Inside a walking robot's cloth belt, one bar on each flank spreads the hip drive's reaction along the waist. The datum is the waist's centre, at the belt's mid-height; 0° faces forward and 90° to the side.
- Belt: 60 mm high. Its outer line has flats at 149 mm facing 65° and 115° with a 110 mm bend between them, then a 48 mm bend into the back's flat, 84 mm out at 180°. Ahead of the 65° flat, a 60 mm bend leads to a flat at 150 mm facing 38°. The bar's middle plane lies 2 mm inside this line.
- Drive plate: four 4 mm barrel nuts, at ±16° about a point 43 mm out toward 90°, in rows 12 mm above and below mid-height.
- Free room: 38 to 164°, where the back's stiffener begins.
- Load at the plate: 31 N m in the plane of the flank, and 110 N fore and aft.
- It is worn, so mass counts.
- 100 a year, without dies.

The moment wants length. The nuts alone span about 60 mm, and 31 N m over that is some 500 N. A bar from the front flat round to 160°, and 3 mm straight on, just clears the back's stiffener. It spans 161 mm fore and aft and brings it down to 190 N.

It is 52 mm high, so it stays inside the belt, and 1 mm thick. The ends lie about 51 mm beyond the nuts, which gives 190 x 51 = 10 N m there. Across the two holes the section modulus is about 400 mm³, so the stress is 24 MPa. 6061-T6 leaves room for shear at the windows; the belt must stop the ends twisting. Plastic sheet would be far softer.

The bar is cut flat on a laser and formed to the belt's curve. Three 32 mm windows save 6.5 g and leave 10 mm of metal above and below. The nut holes are 4.2 mm, and the corners are rounded to 2.5 mm to spare the cloth.

The model, in build123d:

```python
"""T-bar."""

import math
from build123d import *

HIP_HALF_SPAN = 165
THIGH_LENGTH = 440
BELT_AT = 125
UPPER_CUFF_AT = -155
LOWER_CUFF_AT = 145
ANKLE_CUFF_AT = -214
THIGH_R, WAIST_R, ANKLE_R = 80, 110, 50
BELT_PLATE = (BELT_AT, -12, WAIST_R, 46, 22, 16)
UPPER_PLATE = (UPPER_CUFF_AT, -2, THIGH_R, 54, 31, 23)
LOWER_PLATE = (LOWER_CUFF_AT, 9, THIGH_R, 54, 31, 23)
ANKLE_PLATE = (ANKLE_CUFF_AT, -8, ANKLE_R, 52, 48, 37)
BARREL_HOLE = 4.2
BARREL_PITCH = 24
BINDING_HEAD = (9, 1.3)
CLOTH_T, WEBBING_T, WEBBING_W = 1.5, 1.5, 25
BELT_W, CORE_T, BELT_PAD_T = 60, 1, 8
T_BAR_W, T_BAR_WINDOW = 52, 32
TAPE_T, TAPE_W = 0.5, 14  # hook tape; the straps, links and cuff pads are faced with loop cloth
WAIST_CENTRE = HIP_HALF_SPAN + BELT_PLATE[1] - WAIST_R
WAIST_FLANK = WAIST_R + WAIST_CENTRE * math.sin(math.radians(65))
CHEST_FACING, CHEST_OUT, BACK_OUT = 38, 150, 84
WAIST = [(0, 148, 110), (CHEST_FACING, CHEST_OUT, 60), (65, WAIST_FLANK, WAIST_R), (115, WAIST_FLANK, 48), (180, BACK_OUT, 48), (245, WAIST_FLANK, WAIST_R), (295, WAIST_FLANK, 60),
         (360 - CHEST_FACING, CHEST_OUT, 110)]
RIBS = [(0, 142, 80), (CHEST_FACING, CHEST_OUT, 60), (90, 140, 85), (180, BACK_OUT, 85), (270, 140, 60), (360 - CHEST_FACING, CHEST_OUT, 80)]
UPPER_THIGH = [(45, THIGH_R, 76), (90, 84, 60), (135, 89, 60), (180, 78, 68), (270, 88, 78), (315, THIGH_R, THIGH_R)]
LOWER_THIGH = [(45, THIGH_R, 52), (90, 84, 56), (135, 78, 56), (180, 60, 64), (270, 76, 56), (315, THIGH_R, THIGH_R)]
ANKLE = [(52, ANKLE_R, 44), (140, 46, 40), (220, 48, 41), (308, ANKLE_R, ANKLE_R)]
CALF = [(0, 60, 8), (50, 58.5, 40), (90, 58, 46), (180, 54, 50), (270, 58, 50), (310, 58.5, 8)]
THIGH_STRAP_W, ANKLE_CUFF_W, FLAP_W = 56, 50, 48
STIFFENER_W, STIFFENER_T, CUFF_PAD_T = 40, 1, 4
LINK_W, LINK_T, LINK_L = 56, 1, THIGH_LENGTH + UPPER_CUFF_AT - LOWER_CUFF_AT + STIFFENER_W
SLEEVE_LENGTH = 50
PANEL_W, PANEL_T, PANEL_BOTTOM, PANEL_KNEE, PANEL_UPPER, PANEL_LEAN = 140, 1, 60, 240, 110, -4
CASE_AT = 125
CASE_FIXINGS = [(x, y) for x in (-56, 56) for y in (-42, 42)]
BATTERY = (112, 68, 19.4)
CRADLE_T = 2.2
BATTERY_PAD, BATTERY_STRAP_W, BATTERY_STRAP_T = (12, 56, 1), 20, 1
BATTERY_SEAT = CRADLE_T + 0.7 * BATTERY_PAD[2]


def polar(r, angle, z=0):
    return (r * math.cos(math.radians(angle)), r * math.sin(math.radians(angle)), z)


def bend_after(girth, k, lift):
    (a, p, radius), (b, q, _) = girth[k % len(girth)], girth[(k + 1) % len(girth)]
    a, b, p, q = math.radians(a), math.radians(b), p + lift, q + lift
    return ((p * math.sin(b) - q * math.sin(a)) / math.sin(b - a), (q * math.cos(a) - p * math.cos(b)) / math.sin(b - a), radius + lift)


def touching(girth, *facings):
    """The girth with a straight stretch of no length at each facing that lies in one of its bends."""
    for facing in {facing % 360 for facing in facings} - {row[0] for row in girth}:
        k = sum(row[0] < facing for row in girth) - 1
        radius = girth[k][2]
        girth = sorted([*girth, (facing, Vector(bend_after(girth, k, -radius)).dot(Vector(polar(1, facing))) + radius, radius)])
    return girth


def stretch(girth, facing):
    return [row[0] for row in girth].index(facing % 360) + facing // 360 * len(girth)


def spot(girth, facing, along=0, lift=0, z=0):
    """A place on a straight stretch of a girth, from its middle: x along the strap, z outward."""
    girth = touching(girth, facing)
    k = stretch(girth, facing)
    before, after = bend_after(girth, k - 1, 0), bend_after(girth, k, 0)
    leads = [bend[2] * abs(math.tan(math.radians(girth[j % len(girth)][0] - facing) / 2)) for bend, j in ((before, k - 1), (after, k + 1))]
    plane = Plane((Vector(before[:2]) + Vector(after[:2])) / 2, polar(1, facing + 90), polar(1, facing))
    return Location(plane) * Pos(along + (leads[0] - leads[1]) / 2, z, lift)


def wrapped(girth, first, last, lift):
    """Corners (x, y, radius) of a layer that follows a girth between two spots."""
    girth = touching(girth, first[0], last[0])
    ends = [tuple(spot(girth, *end, lift).position)[:2] for end in (first, last)]
    return [ends[0], *(bend_after(girth, k, lift) for k in range(stretch(girth, first[0]), stretch(girth, last[0]))), ends[1]]


def bowed(radius, width):
    """Corners of a tape that lies across the thigh, with 3 mm of each edge left straight."""
    angle = math.degrees((width / 2 - 3) / radius)
    x, y, _ = Vector(polar(radius, angle)) + Vector(polar(3, angle + 90))
    return [(x, -y), (radius / math.cos(math.radians(angle)), 0, radius), (x, y)]


def barrel_holes(plate, lift, facing=0, centre=0):
    return [Pos(polar(centre, facing)) * Rot(0, 0, facing + side * plate[5]) * Pos(plate[2] + lift, 0, row * BARREL_PITCH / 2) * Rot(0, 90, 0) for side in (-1, 1) for row in (-1, 1)]


def band(corners, thick, wide, end_r=0, holes=(), hole_d=BARREL_HOLE, windows=()):
    """A strap whose middle line runs through the corners; its width lies along z."""
    with BuildPart() as strap:
        with BuildLine() as middle:
            FilletPolyline(*[c[:2] for c in corners], radius=[c[2] for c in corners[1:-1]])
        with BuildSketch(Plane(corners[0], (0, 0, 1), Vector(corners[1][:2]) - Vector(corners[0]))):
            Rectangle(wide, thick)
        sweep(path=middle.wire())
        if end_r:
            fillet([e for e in strap.edges() for end in (corners[0], corners[-1]) if math.dist(tuple(e.center())[:2], end) < 0.01], end_r)
        if holes:
            with Locations(*holes):
                Cylinder(hole_d / 2, thick + 2, mode=Mode.SUBTRACT)
        if windows:
            with Locations(*windows):
                Cylinder(T_BAR_WINDOW / 2, thick + 8, mode=Mode.SUBTRACT)
    return strap.part


PANEL_X = -BACK_OUT - PANEL_T / 2
BUCKLE_X, BUCKLE_BAR_Y = RIBS[0][1] + 2.8, 22.9
BELT_LIFT, CORE_LIFT, BELT_PAD_LIFT = -CLOTH_T / 2, -CLOTH_T - CORE_T / 2, -CLOTH_T - CORE_T - 2 * TAPE_T - BELT_PAD_T / 2
STIFFENER_LIFT = -CLOTH_T - STIFFENER_T / 2
TAPE_LIFT = -CLOTH_T - STIFFENER_T - TAPE_T / 2
BELT_HOLES = {lift: [barrel_holes(BELT_PLATE, lift, facing, WAIST_CENTRE) for facing in (90, 270)] for lift in (BELT_LIFT, CORE_LIFT, TAPE_LIFT, BELT_PAD_LIFT)}
CUFF_PAD_LIFT = TAPE_LIFT - (TAPE_T + CUFF_PAD_T) / 2
LINK_R = THIGH_R + TAPE_LIFT - TAPE_T / 2
HEAD_HOLE = BINDING_HEAD[0] + 1


def buckle_loop(side):
    """The rib strap's end, turned back round a bar of the buckle."""
    inner, y = RIBS[0][1] - WEBBING_T / 2, side * (BUCKLE_BAR_Y - 3.3)
    outer = 2 * BUCKLE_X - inner
    return [(outer, side * (BUCKLE_BAR_Y + 16)), (outer, y, 2.5), (inner, y, 2.5)]


def battery_loop():
    """The strap round pack and cradle, with its ends lapped on top."""
    side, bottom, top = (BATTERY[1] + BATTERY_STRAP_T) / 2, -BATTERY_STRAP_T / 2, BATTERY_SEAT + BATTERY[2] + BATTERY_STRAP_T / 2
    lap = top + BATTERY_STRAP_T + 0.1
    return [(25, top), (-side, top, 2), (-side, bottom, 1.5), (side, bottom, 1.5), (side, lap, 2), (-25, lap)]


BANDS = {
    "Battery strap": dict(corners=battery_loop(), thick=BATTERY_STRAP_T, wide=BATTERY_STRAP_W, end_r=4),
    "Waist belt": dict(corners=wrapped(WAIST, (0, 1), (360, 0), BELT_LIFT), thick=CLOTH_T, wide=BELT_W, holes=sum(BELT_HOLES[BELT_LIFT], [])),
    "T-bar": dict(corners=wrapped(WAIST, (65, -18), (160, 3), CORE_LIFT), thick=CORE_T, wide=T_BAR_W, end_r=2.5, holes=BELT_HOLES[CORE_LIFT][0],
                  windows=[spot(WAIST, *place, CORE_LIFT) for place in ((65, 8), (90, 0), (132, 0))]),
    "Belt core": dict(corners=wrapped(WAIST, (168, -3), (180, -1), CORE_LIFT), thick=CORE_T, wide=STIFFENER_W, end_r=2.5),
    "Belt tape": dict(corners=wrapped(WAIST, (65, -18), (160, 3), TAPE_LIFT), thick=TAPE_T, wide=STIFFENER_W, holes=BELT_HOLES[TAPE_LIFT][0], hole_d=HEAD_HOLE),
    "Loop tape": dict(corners=wrapped(WAIST, (65, -18), (160, 3), TAPE_LIFT - TAPE_T), thick=TAPE_T, wide=TAPE_W),
    "Belt pad": dict(corners=wrapped(WAIST, (CHEST_FACING, -10), (360 - CHEST_FACING, 10), BELT_PAD_LIFT), thick=BELT_PAD_T, wide=BELT_W - 4, end_r=10,
                     holes=sum(BELT_HOLES[BELT_PAD_LIFT], []), hole_d=HEAD_HOLE),
    "Belt flap": dict(corners=wrapped(WAIST, (-3, -4), (0, 85), CLOTH_T / 2), thick=CLOTH_T, wide=FLAP_W, end_r=3.5),
    "Belt tab": dict(corners=wrapped(WAIST, (-CHEST_FACING, 3), (-17, 3), CLOTH_T / 2), thick=CLOTH_T, wide=FLAP_W, end_r=2.5),
    "Rib strap": dict(corners=[*buckle_loop(1), *wrapped(RIBS, (0, 0), (360, 0), -WEBBING_T / 2)[1:-1], *buckle_loop(-1)[::-1]], thick=WEBBING_T, wide=WEBBING_W),
    "Rib strap tail": dict(corners=[(0, WEBBING_T / 2), (45, WEBBING_T / 2, 60), (90, 8)], thick=WEBBING_T, wide=WEBBING_W),
    "Pull loop": dict(corners=[(0, WEBBING_T / 2), (42, WEBBING_T / 2, 8), (42, 20, 8), (22, 20, 14), (2, 3.2)], thick=WEBBING_T, wide=WEBBING_W),
    "Back panel": dict(corners=[(PANEL_X, PANEL_BOTTOM), (PANEL_X, PANEL_KNEE, 100), tuple(Vector(PANEL_X, PANEL_KNEE) + Vector(polar(PANEL_UPPER, 90 + PANEL_LEAN)))[:2]],
                       thick=PANEL_T, wide=PANEL_W, end_r=12, hole_d=8,
                       holes=[Pos(PANEL_X, CASE_AT + y, x) * Rot(0, 90, 0) for x, y in CASE_FIXINGS]),
    "Upper thigh strap": dict(corners=wrapped(UPPER_THIGH, (90, 1), (450, -1), -CLOTH_T / 2), thick=CLOTH_T, wide=THIGH_STRAP_W, holes=barrel_holes(UPPER_PLATE, -CLOTH_T / 2)),
    "Lower thigh strap": dict(corners=wrapped(LOWER_THIGH, (90, 1), (450, -1), -CLOTH_T / 2), thick=CLOTH_T, wide=THIGH_STRAP_W, holes=barrel_holes(LOWER_PLATE, -CLOTH_T / 2)),
    "Upper thigh flap": dict(corners=wrapped(UPPER_THIGH, (45, -3), (94, 3), CLOTH_T / 2), thick=CLOTH_T, wide=THIGH_STRAP_W - 2, end_r=2.5),
    "Lower thigh flap": dict(corners=wrapped(LOWER_THIGH, (45, -3), (96, 3), CLOTH_T / 2), thick=CLOTH_T, wide=THIGH_STRAP_W - 2, end_r=2.5),
    "Upper thigh tab": dict(corners=wrapped(UPPER_THIGH, (119, -3), (152, 3), CLOTH_T / 2), thick=CLOTH_T, wide=FLAP_W, end_r=2.5),
    "Lower thigh tab": dict(corners=wrapped(LOWER_THIGH, (122, -3), (157, 3), CLOTH_T / 2), thick=CLOTH_T, wide=FLAP_W, end_r=2.5),
    "Cuff stiffener": dict(corners=bowed(THIGH_R + STIFFENER_LIFT, 120), thick=STIFFENER_T, wide=STIFFENER_W, end_r=2.5, holes=barrel_holes(UPPER_PLATE, STIFFENER_LIFT)),
    "Thigh pad": dict(corners=bowed(THIGH_R + CUFF_PAD_LIFT, 116), thick=CUFF_PAD_T, wide=THIGH_STRAP_W - 4, end_r=2.5, holes=barrel_holes(UPPER_PLATE, CUFF_PAD_LIFT), hole_d=HEAD_HOLE),
    "Link tab": dict(corners=bowed(THIGH_R + TAPE_LIFT, 112), thick=TAPE_T, wide=STIFFENER_W, end_r=2, holes=barrel_holes(UPPER_PLATE, TAPE_LIFT), hole_d=HEAD_HOLE),
    "Fabric link": dict(corners=bowed(LINK_R - LINK_T / 2, LINK_W), thick=LINK_T, wide=LINK_L, end_r=2),
    "Cable sleeve": dict(corners=[(-0.4, -12), (0.45, -3.1, 1.5), (5.8, -3.1, 2.5), (5.8, 3.1, 2.5), (0.45, 3.1, 1.5), (-0.4, 12)], thick=1, wide=SLEEVE_LENGTH),
    "Shank strap": dict(corners=wrapped(CALF, (180, 1), (540, -1), WEBBING_T / 2), thick=WEBBING_T, wide=WEBBING_W),
    "Shank flap": dict(corners=wrapped(CALF, (180, -9), (270, 16), 1.5 * WEBBING_T), thick=WEBBING_T, wide=WEBBING_W, end_r=5),
    "Ankle cuff": dict(corners=wrapped(ANKLE, (140, 1), (500, -1), -CLOTH_T / 2), thick=CLOTH_T, wide=ANKLE_CUFF_W, holes=barrel_holes(ANKLE_PLATE, -CLOTH_T / 2)),
    "Ankle flap": dict(corners=wrapped(ANKLE, (105, -3), (157, 3), CLOTH_T / 2), thick=CLOTH_T, wide=FLAP_W, end_r=2.5),
    "Ankle tab": dict(corners=wrapped(ANKLE, (192, -3), (220, 6), CLOTH_T / 2), thick=CLOTH_T, wide=FLAP_W, end_r=2.5),
    "Ankle tape": dict(corners=bowed(ANKLE_R + TAPE_LIFT, 78), thick=TAPE_T, wide=TAPE_W),
    "Ankle stiffener": dict(corners=bowed(ANKLE_R + STIFFENER_LIFT, 84), thick=STIFFENER_T, wide=STIFFENER_W, end_r=2.5, holes=barrel_holes(ANKLE_PLATE, STIFFENER_LIFT)),
    "Ankle pad": dict(corners=bowed(ANKLE_R + CUFF_PAD_LIFT, 80), thick=CUFF_PAD_T, wide=ANKLE_CUFF_W - 4, end_r=2.5, holes=barrel_holes(ANKLE_PLATE, CUFF_PAD_LIFT), hole_d=HEAD_HOLE),
}

result = band(**BANDS['T-bar'])
```
